- The top of a robot's hull is two 2 mm sheets that meet at a cross seam with a 1 mm gap. The rear sheet comes off for service. This part backs the seam from below, so that both edges can be drawn down on a sponge seal.
- Datum: middle of the seam; x forward, y across.
- Screws through the sheets: M5, at x = ±9, y = ±48 and ±112. They are set with threadlocker, which also seals their threads.
- The seal is 3 mm sponge, held at 2 mm by 9 mm rings round the screws. It pushes back with about 25 kPa.
- Room: the hull's rim leaves 252.4 mm across; a plate under the front sheet begins at x = 31.
- Rain above, electronics below.
- 20 needed a year, one in each robot.

The sheets are too thin to hold threads, and the seal needs a firm seat under both edges, so the bar supplies both. I cut it by laser from 6 mm 6061-T6 and tap eight M5 holes right through. Six millimetres gives more than one diameter of thread for screws that will be undone often. Rain could follow the screws down through these holes, so the rear four need fresh threadlocker each time they go back.

It is 36 mm wide, which leaves about 4 mm of sponge outside the rings on each side of the seam. At 251.4 mm long it drops between the rim's sides with 0.5 mm to spare at each end. It hangs from the front sheet, so it stays in place when the rear one is lifted.

The seal pushes with about 25 kPa × 36 mm = 0.9 N/mm. Over the widest screw gap, 96 mm, the bar bends by about 0.02 mm. The 2 mm sheets bend far more: a strip of one, simply supported at its screws, would bow up by about 0.6 mm under the full 25 kPa. So the squeeze is uneven, 1 mm at the screws and at worst about 0.4 mm midway, but the seal stays shut.

The model, in build123d:

```python
"""Seam bar. The origin lies 48 behind the middle of the seam, on the level of the bar's underside."""

import math
from build123d import *

def both_sides(points):
    """The points and their mirror images across the x axis."""
    return [(x, side * y) for x, y in points for side in (-1, 1)]


RIM_HALF = 144.2
RIM_WIDTH = 18
RIM_FRAME_T = 6
DECK_SEAM = 48
DECK_BAR_SCREWS, LID_BAR_SCREWS = (both_sides([(DECK_SEAM + x, 48), (DECK_SEAM + x, 112)]) for x in (9, -9))


def outline(corners, plane=Plane.XY):
    """A polygon; a third number rounds that corner."""
    with BuildSketch(plane) as sketch:
        Polygon(*[corner[:2] for corner in corners], align=None)
        for x, y, *radius in corners:
            if radius:
                fillet(sketch.vertices().sort_by_distance((x, y, 0))[0], radius[0])
    return sketch.sketch


def chamfered(profile):
    """A turned profile (r, z), with a chamfer at each corner that has a third number."""
    points = []
    for k, (r, z, *size) in enumerate(profile):
        for other in (profile[k - 1], profile[(k + 1) % len(profile)]) if size else ():
            part = size[0] / math.dist((r, z), other[:2])
            points.append((r + (other[0] - r) * part, z + (other[1] - z) * part))
        if not size:
            points.append((r, z))
    return points


def turn(profile, mode=Mode.ADD):
    revolve(outline(chamfered(profile), Plane.XZ), Axis.Z, mode=mode)


def level(z):
    return Plane.XY.offset(z)


def bore(plane, points, steps):
    """Round holes from a face; steps are (d, depth) down their sides."""
    with BuildPart() as tool:
        turn([(0, 0), *[(d / 2, -depth) for d, depth in steps], (0, -steps[-1][1])])
    with Locations(*[plane.location * Pos(x, y) for x, y in points]):
        add(tool.part, mode=Mode.SUBTRACT)


def drill(plane, points, d, depth, lead_in=0):
    bore(plane, points, [(d + 2 * lead_in, 0), *([(d, lead_in)] if lead_in else []), (d, depth)])


def oblong(rear, front, half, corner):
    return outline([(x, y, corner) for x, y in ((rear, -half), (front, -half), (front, half), (rear, half))])


with BuildPart() as bar:
    extrude(oblong(DECK_SEAM - RIM_WIDTH, DECK_SEAM + RIM_WIDTH, RIM_HALF - RIM_WIDTH - 0.5, 2), RIM_FRAME_T)
    drill(level(RIM_FRAME_T), DECK_BAR_SCREWS + LID_BAR_SCREWS, 5, RIM_FRAME_T)

result = bar.part
```
